Two small gearmotors lie end to end in cradles across a robot's hull and must be kept from turning and from sliding inward, though their output bearings alone set their position, so they need 0.15 mm of play above and about 0.25 mm lengthwise. Taking the point on the motors' axis midway between them as datum, each can is 12 mm across with flats at ±5 mm height and runs from 11.5 to 26.5 mm out, with a 5 mm bearing on its inner end; the hull offers two bosses, at (14, 9) and (-14, -9) and 5.15 mm high, each with a 3.4 mm spigot, 0.6 mm high, and a pilot for a 2 mm screw. Over each can, at 15.5 mm, a 7 × 6 × 1.5 mm foam pad should be squeezed to 1 mm, like the one under the can on the hull's floor, a round battery trough of 10.9 mm radius passes 7.1 mm above the axis, each motor stalls at 60 mN m, and 40,000 are made yearly.

Between the bosses at 5.15 mm and the trough at 7.1 mm there is less than 2 mm, so the clamp is a flat bar 1.8 mm thick. If it alone stops a stalled motor, the edge of the can's flat pushes up with 60 / 3.3 = 18 N. In so thin a bar I want the stiffness of glass-filled nylon, injection moulded.

One bar, 42 × 10 mm, spans both motors, with two ears set diagonally on the bosses. The spigots locate it. Its flat underside gives the 0.15 mm of play directly.

Each foam pad sits in a pocket 0.85 mm deep, which with the play makes the 1 mm gap. The bar is raised by 0.6 mm above the pockets, where the trough curves away. Two tabs hang 2.2 mm down, 0.25 mm behind the cans, and end above the motors' rear bearings.

CAD program (CadQuery, mm):

```python
"""Motor clamp. Bridges the two motors of an axle; they float between its pads and the floor's, and its tabs keep them from sliding inward. z = 0 is its underside, 5.15 mm above the motors' axis."""

import cadquery as cq

AXLE_Z = 28.8
BOTTOM_Z = 20.5
WALL = 2.3
FLOOR_Z = BOTTOM_Z + WALL
CLEAR_D = 2.3
SPIGOT_D = 3.4
MOTOR_X = 35.5  # gearbox face
MOTOR_H = 10
GEARBOX_L = 9
CAN_L = 15
MOTOR_LOW = AXLE_Z - MOTOR_H / 2
CRADLE_XS = (14, 20)
MOTOR_PLAY, MOTOR_FLOAT = 0.15, 0.25  # across and along the shaft: the bush alone centres a motor, and cradle and clamp only keep it from turning
CLAMP_EAR = (14, 9)
CLAMP_T = 1.8
MOTOR_PAD = (7, 6)
MOTOR_PAD_X = 15.5
MOTOR_PAD_GAP = MOTOR_LOW - FLOOR_Z
SIDES = (-1, 1)


def both_sides(x):
    return [(side * x, 0) for side in SIDES]


ears = [(side * CLAMP_EAR[0], side * CLAMP_EAR[1]) for side in SIDES]
can_end = MOTOR_X - GEARBOX_L - CAN_L

ear_x, ear_y = CLAMP_EAR
ear_r = 3
corner_r = 2
end_x, side_y = CRADLE_XS[1] + 1, MOTOR_H / 2
clamp = (
    cq.Workplane("XY")
    .moveTo(-ear_x + ear_r, -side_y)
    .lineTo(end_x - corner_r, -side_y)
    .tangentArcPoint((corner_r, corner_r))
    .lineTo(end_x, side_y - corner_r)
    .tangentArcPoint((-corner_r, corner_r))
    .lineTo(ear_x + ear_r, side_y)
    .lineTo(ear_x + ear_r, ear_y)
    .threePointArc((ear_x, ear_y + ear_r), (ear_x - ear_r, ear_y))
    .lineTo(ear_x - ear_r, side_y)
    .lineTo(-end_x + corner_r, side_y)
    .tangentArcPoint((-corner_r, -corner_r))
    .lineTo(-end_x, -side_y + corner_r)
    .tangentArcPoint((corner_r, -corner_r))
    .lineTo(-ear_x - ear_r, -side_y)
    .lineTo(-ear_x - ear_r, -ear_y)
    .threePointArc((-ear_x, -ear_y - ear_r), (-ear_x + ear_r, -ear_y))
    .close()
    .extrude(CLAMP_T, taper=1)
)

tabs = (
    cq.Workplane("XY")
    .workplane(invert=True)
    .pushPoints(both_sides(can_end - (1.6 + MOTOR_FLOAT) / 2))
    .rect(1.6 - MOTOR_FLOAT, 5.2)
    .extrude(2.2, taper=2)
)
pads = (
    cq.Workplane("XY", origin=(0, 0, CLAMP_T))
    .pushPoints(both_sides(MOTOR_PAD_X))
    .rect(MOTOR_PAD[0] + 2, MOTOR_PAD[1] + 2)
    .extrude(0.6, taper=2)
)
pockets = (
    cq.Workplane("XY")
    .pushPoints(both_sides(MOTOR_PAD_X))
    .rect(MOTOR_PAD[0] + 0.6, MOTOR_PAD[1] + 0.6)
    .extrude(MOTOR_PAD_GAP - MOTOR_PLAY, taper=2)
)
holes = cq.Workplane("XY").pushPoints(ears).circle(CLEAR_D / 2).extrude(CLAMP_T)
spigots = cq.Workplane("XY").pushPoints(ears).circle((SPIGOT_D + 0.3) / 2).extrude(0.7, taper=3)

result = clamp.union(tabs).union(pads).cut(pockets).cut(holes).cut(spigots)
```
